- A pointer that shows when a robot joint stands at zero. It is fixed to one link and points at a 3 mm drilled dot on the next.
- Datum: the middle of its two M4 threads, 16 mm apart, on a line square to the pointing direction.
- It is used at two joints. At the wrist, the dotted face passes 31 mm ahead of the screw line. At the shoulder, the dot lies 56 mm ahead.
- The wrist's pad is 32 mm wide and ends 8 mm behind the screws.
- No load; dust, and grease from hands.
- Two per robot, 1600 a year.

One flat piece serves both joints, so the closer one sets its length. It reaches 28 mm ahead of the screws and passes the wrist's dotted face with 3 mm to spare. At the shoulder it ends 28 mm short of the dot and is sighted along, which is coarser.

A notch in the front edge, 4 mm wide and 3 deep, marks the line. It needs no paint or engraving that could wear off. The plate is 28 mm wide and ends 6 mm behind the screws, so it stays on the 32 mm pad. The 4.5 mm holes leave a little play for setting it before the screws are tightened.

It is laser-cut from 2 mm stainless steel and deburred. With no coating, the notch keeps its cut edge.

CAD program (FreeCAD, mm):

```python
"""Zero plate."""

import FreeCAD as App
import Part
from FreeCAD import Vector

CLEAR = {4: 4.5}
ZERO_PITCH = 16
T = 2
CORNER_R = 2

corners = [(-6, -14), (28, -14), (28, -2), (25, 0), (28, 2), (28, 14), (-6, 14)]
outline = Part.makePolygon([Vector(x, y, 0) for x, y in corners + corners[:1]])
plate = Part.Face(outline).extrude(Vector(0, 0, T))

back_edges = [e for e in plate.Edges
              if abs(e.CenterOfMass.x + 6) < 0.01 and abs(e.CenterOfMass.z - T / 2) < 0.01]
plate = plate.makeFillet(CORNER_R, back_edges)

for y in (ZERO_PITCH / 2, -ZERO_PITCH / 2):
    plate = plate.cut(Part.makeCylinder(CLEAR[4] / 2, T + 2, Vector(0, y, -1)))

result = plate
Part.show(result)
```
